The knee of a leg brace turns on this pin, and a magnet on its end reports the angle. Distances run from the hinge's middle plane.

- Fork: cheeks from 6.5 to 10.5 mm on both sides, each with an 8 mm bore.
- Between them, a tongue with a PTFE-lined bush, 8.03 mm bore and 12 mm long, swings 110°.
- On the fork's leg-side face a ledge 4 mm high runs 5 mm below the axis.
- A magnet holder, M5 with 5.5 mm of shank, screws to the pin's outer end and seats on it. It must turn with the fork.
- The cheeks must not be squeezed together.
- Load: 6 kN across the pin, from the tongue.
- Sweat and rain. 200 a year.

The pin must be a hard, smooth journal, must not turn in the fork, and must hold the magnet. I turn it from 420 stainless, then harden it and grind the journal to 7.97 mm.

In the bush, 6,000 / (8 × 12) gives 63 MPa. Shear is worst where the blind M5 hole passes the outer cheek's face: 3,000 N on 30 mm² is 99 MPa.

The head is 13 mm across and 1.5 mm thick. A flat milled 4.985 mm from the axis lies along the fork's ledge, so pin and magnet turn with the fork without a separate key.

Under the head the pin measures 21.05 mm, while the fork measures 21. The magnet holder therefore tightens against the pin's end and leaves the cheeks 0.05 mm free. A grinding wheel can't leave a sharp corner between journal and head: a radius of 0.2 mm there would hold the head about 0.12 mm off a sharp-edged bore, and the holder would then squeeze the cheeks. So the wheel runs out into a relief groove under the head, 1 mm wide and 0.2 mm deep. The groove's own corner is turned to a radius of 0.2 mm at most, and clears the bore's edge, which stands 0.215 mm off the groove's floor. The leg-side cheek keeps 3 mm of journal: 3,000 / (8 × 3) is 125 MPa, a quarter of the yield strength of the fork's 7075 aluminium. The thread is 7.5 mm deep, so the holder seats before its shank bottoms.

CAD program (CadQuery, mm):

```python
"""Pivot pin. z = 0 is the head's underside, 10.5 mm from the hinge's middle plane; +z points to the leg and +y down."""

from math import radians, tan
import cadquery as cq

PIVOT_D = 8
RUN = 0.03
CHEEK = 10.5
PIVOT_HEAD, PIVOT_FLAT = (13, 1.5), 5  # the pin is keyed to the fork, so that its magnet turns with the calf
PIVOT_RELIEF = 1, 0.2  # width and depth of the groove under the head, into which the grinding wheel runs out
PIVOT_THREAD = ((5, 7.5), (4.2, 10))
EDGE = 0.3
POINT = 140

end_z = -2 * CHEEK - 0.05
shaft_r = (PIVOT_D - RUN) / 2
relief_r = shaft_r - PIVOT_RELIEF[1]
head_r, head_h = PIVOT_HEAD[0] / 2, PIVOT_HEAD[1]

# The pin's outside, with both ends chamfered
pin = (
    cq.Workplane("XZ")
    .polyline([
        (0, end_z),
        (shaft_r - EDGE, end_z),
        (shaft_r, end_z + EDGE),
        (shaft_r, -PIVOT_RELIEF[0]),
        (relief_r, -PIVOT_RELIEF[0]),
        (relief_r, 0),
        (head_r, 0),
        (head_r, head_h - EDGE),
        (head_r - EDGE, head_h),
        (0, head_h),
    ])
    .close()
    .revolve(360, (0, 0, 0), (0, 1, 0))
)

# The flat on the head
flat = (
    cq.Workplane("XY")
    .box(20, 10, 5, centered=(True, False, False))
    .translate((0, PIVOT_FLAT - RUN / 2, 0))
)

# A stepped hole: (diameter, depth) in turn; the last ends in the drill's point
(thread_d, thread_l), (drill_d, drill_l) = PIVOT_THREAD
hole = (
    cq.Workplane("XZ", origin=(0, 0, end_z))
    .polyline([
        (0, 0),
        (thread_d / 2, 0),
        (thread_d / 2, thread_l),
        (drill_d / 2, thread_l),
        (drill_d / 2, drill_l),
        (0, drill_l + drill_d / 2 / tan(radians(POINT / 2))),
    ])
    .close()
    .revolve(360, (0, 0, 0), (0, 1, 0))
)

result = pin.cut(flat).cut(hole)
```
